Needed: 600 a year of the spur gear through which a servo motor turns the wrist-pitch shaft of a robot arm. The motor's pinion has 24 teeth of module 2 at 20°, and its axis lies 70 mm from the shaft's. Its torque peaks at 23 N m, and the gear turns at up to 1,800 rpm in grease.

The datum is the rear face of the shaft's ball bearing, whose inner ring is 59 mm outside. The seal round that ring stands still, and lies 0.5 mm deeper than the face. From there rearward the shaft is 50.01 mm in diameter and ends at 32. It has a seat for a 6 × 6 × 14 key centred at 13, which stands 2.5 mm proud, and a circlip at 26 to 28 whose lugs reach 61 mm across. The pinion's teeth span 14 to 32. Another gear turns from 35 on. The chamber is 104 mm high, centred on the shaft.

The gear goes on last, when nothing can back the shaft against a press.

With 24 teeth on the pinion and 70 mm between centres, module 2 leaves 46 teeth, 96 mm over the tips. That clears the chamber by 4 mm.

Because the shaft can't be backed, the gear slips on: its bore is 50.03 mm, with a keyway right through. The 62 mm hub rests on the bearing's inner ring. At its full width it would reach 1.5 mm past the ring all round, and turn over the standing seal with only 0.5 mm between them. So the hub's front edge has a chamfer of 2 mm: the face ends at 58 mm, within the ring, and the seal has at least 0.7 mm of room. The teeth, 16 mm wide, lie at the rear to meet the pinion. The circlip would stand in their way, so a recess 70 mm wide and 6 deep takes it inside the gear, and the teeth still end flush with the shaft. The rim keeps 8.5 mm under the tooth roots.

The pinion pushes with 23/0.024 = 958 N, which bends the teeth with about 77 MPa. They are hobbed in 42CrMo4 and induction hardened, mainly against wear.

The model, in CadQuery:

```python
"""Tube gear. Its rear end lies on z = 0, 32 behind the bearing's rear face, and z runs forward to the bearing."""

import math
import cadquery as cq

LEAD_IN = 0.5  # chamfer on seats, spigots and shaft ends

MODULE, TEETH, PRESSURE, BACKLASH = 2, 46, 20, 0.15
GEAR_WIDE = 16
PITCH_RADIUS = MODULE * TEETH / 2

KEY_WIDE, KEY_IN_HUB = 6, 2.8

# slips on over its key
BLANK_D = MODULE * (TEETH + 2)
HUB_D, FRONT = 62, 32
RELIEF_D, RELIEF_DEEP = 70, 6
BORE_D = 50.03
HUB_CHAMFER = 2  # on the hub's front edge: ends its face within the bearing's inner ring, clear of the standing seal


def flank(radius):
    """Half the angle that an involute tooth fills at a radius."""
    nominal = math.radians(PRESSURE)
    pressure = math.acos(min(PITCH_RADIUS * math.cos(nominal) / radius, 1))
    return (math.pi * MODULE / 2 - BACKLASH) / (2 * PITCH_RADIUS) + math.tan(nominal) - nominal - math.tan(pressure) + pressure


def polar(radius, angle):
    return radius * math.cos(angle), radius * math.sin(angle)


blank, hub, relief, bore = BLANK_D / 2, HUB_D / 2, RELIEF_D / 2, BORE_D / 2
piece = (
    cq.Workplane("XZ")
    .polyline([
        (blank - LEAD_IN, 0),
        (blank, LEAD_IN),
        (blank, GEAR_WIDE - LEAD_IN),
        (blank - LEAD_IN, GEAR_WIDE),
        (hub, GEAR_WIDE),
        (hub, FRONT - HUB_CHAMFER),
        (hub - HUB_CHAMFER, FRONT),
        (bore + LEAD_IN, FRONT),
        (bore, FRONT - LEAD_IN),
        (bore, RELIEF_DEEP + LEAD_IN),
        (bore + LEAD_IN, RELIEF_DEEP),
        (relief, RELIEF_DEEP),
        (relief, LEAD_IN),
        (relief + LEAD_IN, 0),
    ])
    .close()
    .revolve(360, (0, 0, 0), (0, 1, 0))
)

# Spur teeth, the first on +x
root, tip, step = PITCH_RADIUS - 1.25 * MODULE, PITCH_RADIUS + 1.25 * MODULE, 2 * math.pi / TEETH
radii = (root, (root + tip) / 2, tip)
left = [polar(r, flank(r)) for r in radii]
right = [polar(r, step - flank(r)) for r in radii]
gap = (
    cq.Workplane("XY")
    .moveTo(*left[0])
    .threePointArc(left[1], left[2])
    .lineTo(*right[2])
    .threePointArc(right[1], right[0])
    .close()
    .extrude(GEAR_WIDE)
    .val()
)
gaps = cq.Workplane("XY").polarArray(0, 0, 360, TEETH).eachpoint(lambda place: gap.moved(place))
piece = piece.cut(gaps)

# The keyway of the hub, on +x
keyway = (
    cq.Workplane("XY", origin=(0, 0, RELIEF_DEEP))
    .box(round(BORE_D) / 2 + KEY_IN_HUB, KEY_WIDE, FRONT - RELIEF_DEEP, centered=(False, True, False))
)

result = piece.cut(keyway)
```
